The palm side of a bionic hand needs a skin that comes off for service while the thumb stays on. Datum: wrist axis at the socket face, X to the fingers, Y to the thumb, Z out of the palm.

- Wrist: 50 mm collar from X = 0 to 8, with M2 threads at X = 4.5, 30° above the horizontal on both sides. Beyond it stands a flange 36 mm wide, up to Z = 14, with an ear 11 mm wide up to Z = 18. From the ear a 5 mm strut runs under the skin to the finger wall at Y = -0.3, its axis falling from Z = 13.5 at X = 8 to Z = 3.7 at X = 101.
- Fingers: M2 threads at (98.5, 31, 8.4) and (96.5, -31, 8.4). Four brackets, 16 mm wide at 21 mm pitch, rise to Z = 8.4, with narrower lugs to Z = 16.2.
- Thumb: a round rubber boot of 51 mm, centred near (38, 24, 12), its axis tilted 32° from Z toward Y.
- Back shell: meets this one at Z = 7, dipping to 2 under the thumb. Its locating lip is on the little finger's side.
- Stay within 110 mm of width and Z = 32.
- A gripped can presses with 57 N. Sweat is normal.
- 300 a year, without costly tooling.

The surface is free-form and 300 a year would not repay a mould, so the shell is laser-sintered in PA12 and painted.

The wall is 1.8 mm. Near the wrist it thickens into a ring that fits the collar with 0.1 mm all round and takes two screws. At the finger wall, 7 mm bosses reach down from the skin to the two threads, so the screws clamp solid nylon. A notch clears the flange.

Round the boot stands a collar with 0.3 mm of clearance. Below the boot's foot everything inside that circle is cut away, and the shell is open toward the thumb. It can therefore lift and slide off sideways past the thumb.

The seam follows the back shell's dip. The front is closed except for the brackets, which pass with 0.3 mm a side, and for a gap above the little finger's bracket. There the slot for the lug cuts right through the wall, 13.6 mm wide and up to about 3.5 mm high, and sweat and grit can enter. This must change: the slot starts at X = 101.9 and the wall's inner face lies at 102.7, so above this bracket the wall must be thickened inward to X = 100.1, which leaves 1.8 mm behind the slot. Small fins 3.5 mm wide stand between the knuckles.

The model, in CadQuery:

```python
"""Palm shell. Open toward the thumb, and clear of the gaiter's ring from below: it lifts, and slides off sideways.
The gaiter is the thumb's rubber boot; its foot sits on a ring with a flange 1.5 mm thick."""

import math
import cadquery as cq

KNUCKLE_PITCH, KNUCKLE_Z, FAN = 21, 5, 1
KNUCKLE_X = {"index": 114, "middle": 116, "ring": 115, "little": 112}
FINGERS = list(KNUCKLE_X)
SWING_AT = (38, 24, 12)
POSE = {"thumb swing": 58}
SEAT_X = -13.5
SEAT_WIDTH = 16
SEAT_TOP = 3.4
SEAT_BOTTOM = -18
SEAT_WALL = 4
SLOT_BACK = -10.4
FORK_GAP = 13
THENAR = cq.Location(SWING_AT, (1, 0, 0), POSE["thumb swing"] - 90)  # Z along the boot's axis
THENAR_R, THENAR_TOP, GAITER_R, GAITER_SEAT = 27.6, -1.5, 25.5, -3
RING_FLANGE = 1.5
SHELL_WALL, SEAM_Z, PALM_FRONT = 1.8, 7, 104.5
PALM_ROWS = [(0, -32, 30, -28, 28, 2.2, 0), (14, -33, 32, -27, 26, (2.3, 2.4), 0), (34, -39, 42, -26, 24, (2.6, 3.4), 0, 2, 1),
             (48, -43, 46, -25, 20.5, (3, 4.2), -7, -3.5, 0), (64, -45, 51, -25, 19.5, (3.3, 5), -5, -8.5, 7.5),
             (85, -45, 52, -25, 15, (3.1, 5), -7, -4.5, 1.5), (PALM_FRONT, -44, 49, -23, 16, (4, 5), -2)]
PALM_ENDS = dict(end=5, count=40)
SEAM_DIP = [(60, SEAM_Z + 1), (66, 2), (90, 2), (96, SEAM_Z + 1)]  # under the thumb
POST_AT, POST_R, POST_WIDTH = (102, 12), 5, 3.5  # the small fins between the knuckles
FLANGE_X = (8, 12)
FLANGE_WIDTH = 36
FLANGE_NOTCH_X = (FLANGE_X[0], FLANGE_X[1] + 4)  # the notch for the flange's corner runs right through the collar round the gaiter
CHASSIS_TOP = 14
TOP_SCREW_GRIP, COLLAR_SCREW_GRIP = 4, 3
COLLAR_SCREW_X, COLLAR_SCREW_ANGLES = 4.5, (30, 150)
COLLAR_D = 50
SIDES = (1, -1)


def block(xs, ys, zs, at=cq.Location()):
    corner = at * cq.Location((xs[0], ys[0], zs[0]))
    return cq.Workplane(cq.Plane(corner)).box(*(b - a for a, b in (xs, ys, zs)), centered=False)


def boss(at, d, length, z=0):
    """A cylinder along the Z axis of a place."""
    return cq.Workplane(cq.Plane(at)).workplane(offset=z).circle(d / 2).extrude(length)


def both_ways(half):
    return (-half, half)


def section(x, y0, y1, z0, z1, above, below, mid, lean, hollow):
    """A superellipse across X; its top may lean toward +Y and dip in the middle."""
    y, half, edges = (y0 + y1) / 2, (y1 - y0) / 2, []
    for high, power, shaped in ((z1 - mid, above, 1), (z0 - mid, below, 0)):
        fine = []
        for k in range(401):
            t = k * math.pi / 400
            u = math.copysign(abs(math.cos(t)) ** (2 / power), math.cos(t))
            rise = math.sin(t) ** (2 / power) if 0 < k < 400 else 0
            fine.append((x, y + half * u, mid + rise * (high + shaped * (lean * u - hollow * (1 - u * u) ** 2))))
        run = [0]
        for a, b in zip(fine, fine[1:]):
            run.append(run[-1] + math.dist(a, b))
        points, i = [fine[0]], 0
        for k in range(1, 12):
            s = run[-1] * k / 12
            while run[i + 1] <= s:
                i += 1
            points.append(tuple(a + (b - a) * (s - run[i]) / (run[i + 1] - run[i]) for a, b in zip(fine[i], fine[i + 1])))
        ends = [cq.Vector(0, 0, math.copysign(run[-1] / 12, s * high)) for s in SIDES]
        edges.append(cq.Edge.makeSpline([cq.Vector(*p) for p in (*points, fine[-1])], ends,
                                        parameters=list(range(13)), scale=False))
    return cq.Wire.assembleEdges(edges)


def rounded(row, depth):
    """Rows that close the front end over that depth, flat with a rounded edge."""
    x, y0, y1, z0, z1, *shape = row
    rows = []
    for f in (1, 0.99, 0.97, 0.93, 0.87, 0.8, 0.7, 0.6, 0.5, 0.4, 0.3, 0.2, 0.12):
        edge = depth * (1 - f)
        rows.append((x - depth * (1 - math.sqrt(1 - f * f)), y0 + edge, y1 - edge, z0 + edge, z1 - edge, *shape))
    return rows


def even(rows, count):
    """Rows at even steps, on curves through the given ones that never overshoot them."""
    steps = [math.hypot(b[0] - a[0], max(abs(v - u) for u, v in zip(a[1:5], b[1:5]))) for a, b in zip(rows, rows[1:])]
    rates = [[(v - u) / h for u, v in zip(a, b)] for a, b, h in zip(rows, rows[1:], steps)]
    slopes = [rates[0], *([2 * p * q / (p + q) if p * q > 0 else 0 for p, q in zip(a, b)] for a, b in zip(rates, rates[1:])), rates[-1]]
    out = []
    for i in range(count):
        s, k = i * sum(steps) / (count - 1), 0
        while k < len(steps) - 1 and s > steps[k]:
            s, k = s - steps[k], k + 1
        t, h = s / steps[k], steps[k]
        out.append([(1 + 2 * t) * (1 - t) ** 2 * a + t * (1 - t) ** 2 * h * p + t * t * (3 - 2 * t) * b + t * t * (t - 1) * h * q
                    for a, b, p, q in zip(rows[k], rows[k + 1], slopes[k], slopes[k + 1])])
    return out


def sculpted(rows, wall=0, end=5, count=32):
    """A smooth solid along X through rows; with a wall, the room inside it, which runs past the open end."""
    rows = [(*r[:5], *(r[5] if isinstance(r[5], tuple) else (r[5], r[5])), r[6], *(r[7:] or (0, 0))) for r in rows]
    near = [(rows[max(k - 1, 0)], rows[min(k + 1, len(rows) - 1)]) for k in range(len(rows))]
    rows = [(r[0], *(r[i] + wall * math.hypot(1, (b[i] - a[i]) / (b[0] - a[0])) * (1 if i % 2 else -1) for i in range(1, 5)), *r[5:])
            for r, (a, b) in zip(rows, near)]
    first, *middle, last = rows
    first = (first[0] - bool(wall), *first[1:])
    last = (last[0] - wall, *last[1:])
    rows = [first, *middle, *rounded(last, max(end - wall, 1))]
    return cq.Workplane(obj=cq.Solid.makeLoft([section(*r) for r in even(rows, count)]))


def knuckle(finger):
    """The place of a finger's pivot, from which its bracket is measured."""
    k = 1.5 - FINGERS.index(finger)
    return cq.Location((KNUCKLE_X[finger], k * KNUCKLE_PITCH, KNUCKLE_Z), (0, 0, 1), k * FAN)


def radial(x, radius, angle):
    """A place whose Z points out of the collar."""
    return cq.Location((x, 0, 0), (1, 0, 0), angle - 90) * cq.Location((0, 0, radius))


WALL_MIDDLE = SEAT_X - SEAT_WALL / 2
TOP_TAPS = [knuckle(f) * cq.Location((WALL_MIDDLE, 0, SEAT_TOP)) for f in ("index", "little")]
COLLAR_TAPS = [radial(COLLAR_SCREW_X, COLLAR_D / 2, a) for a in COLLAR_SCREW_ANGLES]
PALM_SCREWS = [(p, TOP_SCREW_GRIP) for p in TOP_TAPS] + [(p, COLLAR_SCREW_GRIP) for p in COLLAR_TAPS]


def screw_seat(place, grip, d=2.3, head=4.4):
    """A clearance hole through the grip, and the room for the head above it."""
    return boss(place, d, grip + 1, -1).union(boss(place, head, 15, grip))


def palm_skin():
    """The sculpted shell, before it is parted at the seam."""
    # ball of the thumb
    ball = (
        cq.Workplane("XZ")
        .polyline([(0, -14), (18, -14), (THENAR_R, -6), (THENAR_R, THENAR_TOP), (0, THENAR_TOP)])
        .close()
        .revolve(360, (0, 0), (0, 1))
        .edges("%CIRCLE").edges(">>Z[-2]").fillet(6)
        .edges("%CIRCLE").edges(">Z").fillet(0.8)
    )
    skin = sculpted(PALM_ROWS, **PALM_ENDS).union(cq.Workplane(obj=ball.val().moved(THENAR)))
    for k in (-1, 0, 1):
        post = cq.Workplane("XZ", origin=(POST_AT[0], k * KNUCKLE_PITCH, POST_AT[1] + 0.2))
        skin = skin.union(post.circle(POST_R).extrude(POST_WIDTH / 2, both=True))

    room = sculpted(PALM_ROWS, SHELL_WALL, **PALM_ENDS)
    room = room.intersect(block((FLANGE_X[0] - 0.2, 120), (-70, 70), (-50, 50)))  # leaves a ring round the collar
    for place in TOP_TAPS:
        room = room.cut(boss(place, 7, 12))  # leaves a boss
    room = room.cut(boss(THENAR, 2 * THENAR_R - 0.2, 20, GAITER_SEAT - RING_FLANGE))  # leaves a collar round the gaiter's ring
    skin = skin.cut(room)

    skin = skin.cut(cq.Workplane("YZ", origin=(-1, 0, 0)).circle(COLLAR_D / 2 + 0.1).extrude(10))
    skin = skin.cut(block(FLANGE_NOTCH_X, both_ways(FLANGE_WIDTH / 2 + 0.4), (0, CHASSIS_TOP + 0.4)))
    gaiter = (
        cq.Workplane("XZ")
        .polyline([(0, -8.5), (18, -8.5), (GAITER_R + 0.3, -RING_FLANGE - 0.4), (GAITER_R + 0.3, 25), (0, 25)])
        .close()
        .revolve(360, (0, 0), (0, 1))
    )
    skin = skin.cut(cq.Workplane(obj=gaiter.val().moved(THENAR * cq.Location((0, 0, GAITER_SEAT)))))
    for place in map(knuckle, FINGERS):
        skin = skin.cut(block((SEAT_X - 0.3, 5), both_ways(SEAT_WIDTH / 2 + 0.3), (SEAT_BOTTOM - 0.3, SEAT_TOP + 0.3), place))
        skin = skin.cut(block((SLOT_BACK + 0.3, 5), both_ways(FORK_GAP / 2 + 0.3), (0, 15), place))
    for place, grip in PALM_SCREWS:
        skin = skin.cut(screw_seat(place, grip))
    return skin


def above_seam():
    """The space above the seam, which dips along the thumb's side as the back shell does."""
    dip = (
        cq.Workplane("XZ", origin=(0, 20, 0))
        .polyline(SEAM_DIP)
        .close()
        .extrude(-50)
        .edges("|Y").edges("<Z").fillet(6)
    )
    return block((-5, 120), (-70, 70), (SEAM_Z, 50)).union(dip)


ring = cq.Workplane(cq.Plane(THENAR)).workplane(offset=GAITER_SEAT - RING_FLANGE).circle(GAITER_R + 0.2)
ring_way = cq.Solid.extrudeLinear(ring.val(), [], cq.Vector(0, 0, -10))

result = palm_skin().intersect(above_seam()).cut(cq.Workplane(obj=ring_way))
```
